Hand grip for the tiller of an electric fishing-boat motor. The angler steers with it, twists it for speed and pulls it to extend the tiller.

- It goes over a plastic sleeve, 25 mm outside and 174.5 mm long, open at its outer end, and must cover that end.
- A 4 mm steel pin, 24 mm long, crosses the sleeve 13.5 mm from the inner end and must not work its way out.
- Next to the inner end, 0.5 mm away, is a fixed-size ring 31.5 mm across.
- It must not slip on the sleeve when twisted or pulled with a wet hand.
- Hand load up to 150 N; sun, rain, cold mornings.
- Volume: 4,000 a year.

I want grip on the hand and on the sleeve from one piece, without glue, so I press it in EPDM rubber, which stands sun and rain. The bore is 23.8 mm, about 5% under the sleeve, and its squeeze holds the grip over 174.5 mm of length. The same wall covers both ends of the cross pin and keeps it in.

Outside it is pressed 31.5 mm across, like the ring, and flares to 32.7 mm at the inner end. That leaves a wall of 3.85 mm. Stretched over the sleeve it grows to about 32.4 mm, and to 33.6 mm at the flare, so the inner end stands about 1 mm proud of the ring all round. Four finger hollows, 2 mm deep and 20 mm apart, give the hand a hold when pulling.

The outer end is closed, so rain does not run into the sleeve, and it is cut at a slant. Overall the grip is 191.5 mm long. It is pressed between two halves round a core, and the rubber stretches enough to be pulled off it.

CAD program (FreeCAD, mm):

```python
"""Grip. x runs along the tiller's axis: the inner end is at x = -131.5, the outer end at x = -323."""

import FreeCAD as App
import Part
from FreeCAD import Vector

SLEEVE_D = 25
SLEEVE_FROM = -306
GRIP_D, GRIP_TIP, GRIP_HEEL, GRIP_ROOT, FINGER_X, FINGER_STEP = 31.5, -323, -311, -131.5, -279, 20

X_AXIS = Vector(1, 0, 0)


def outline(points, corner, radius):
    """A flat face bounded by the points, with one corner rounded."""
    i = points.index(corner)
    others = [Vector(*p) for p in points[i + 1:] + points[:i]]
    corner = Vector(*corner)
    to_next = (others[0] - corner).normalize()
    to_last = (others[-1] - corner).normalize()
    inward = (to_next + to_last).normalize()
    half_angle = to_next.getAngle(to_last) / 2

    # The arc's centre lies on the bisector, its ends square below the centre on each side
    centre_distance = radius / math.sin(half_angle)
    tangent = centre_distance * math.cos(half_angle)
    start = corner + to_last * tangent
    middle = corner + inward * (centre_distance - radius)
    end = corner + to_next * tangent

    arc = Part.Arc(start, middle, end).toShape()
    sides = Part.makePolygon([end] + others + [start])
    return Part.Face(Part.Wire([arc] + sides.Edges))


import math

r = GRIP_D / 2

# The body, turned about the x axis
profile = outline(
    [
        (GRIP_TIP, 0, 0),
        (GRIP_TIP, r, 0),
        (GRIP_ROOT - 8, r, 0),
        (GRIP_ROOT, r + 0.6, 0),
        (GRIP_ROOT, 0, 0),
    ],
    (GRIP_ROOT - 8, r, 0),
    30,
)
grip = profile.revolve(Vector(0, 0, 0), X_AXIS, 360)

# The slanted tip, cut in the side view
tip = outline(
    [
        (GRIP_TIP, 0, r + 1),
        (GRIP_TIP + 3, 0, 0),
        (GRIP_HEEL, 0, -r - 1),
        (GRIP_TIP - 5, 0, -r - 1),
        (GRIP_TIP - 5, 0, r + 1),
    ],
    (GRIP_TIP + 3, 0, 0),
    40,
)
tip.translate(Vector(0, -GRIP_D, 0))
grip = grip.cut(tip.extrude(Vector(0, 2 * GRIP_D, 0)))

# Finger grooves
for k in range(4):
    grip = grip.cut(
        Part.makeCylinder(
            32 / 2,
            2 * GRIP_D,
            Vector(FINGER_X + k * FINGER_STEP, -GRIP_D, -r - 14),
            Vector(0, 1, 0),
        )
    )

# The bore for the sleeve, with a tapered end
grip = grip.cut(
    Part.makeCylinder(
        (SLEEVE_D - 1.2) / 2, GRIP_ROOT - SLEEVE_FROM, Vector(SLEEVE_FROM, 0, 0), X_AXIS
    )
)
grip = grip.cut(Part.makeCone(6, 9, 8, Vector(SLEEVE_FROM - 8, 0, 0), X_AXIS))

result = grip
Part.show(result)
```
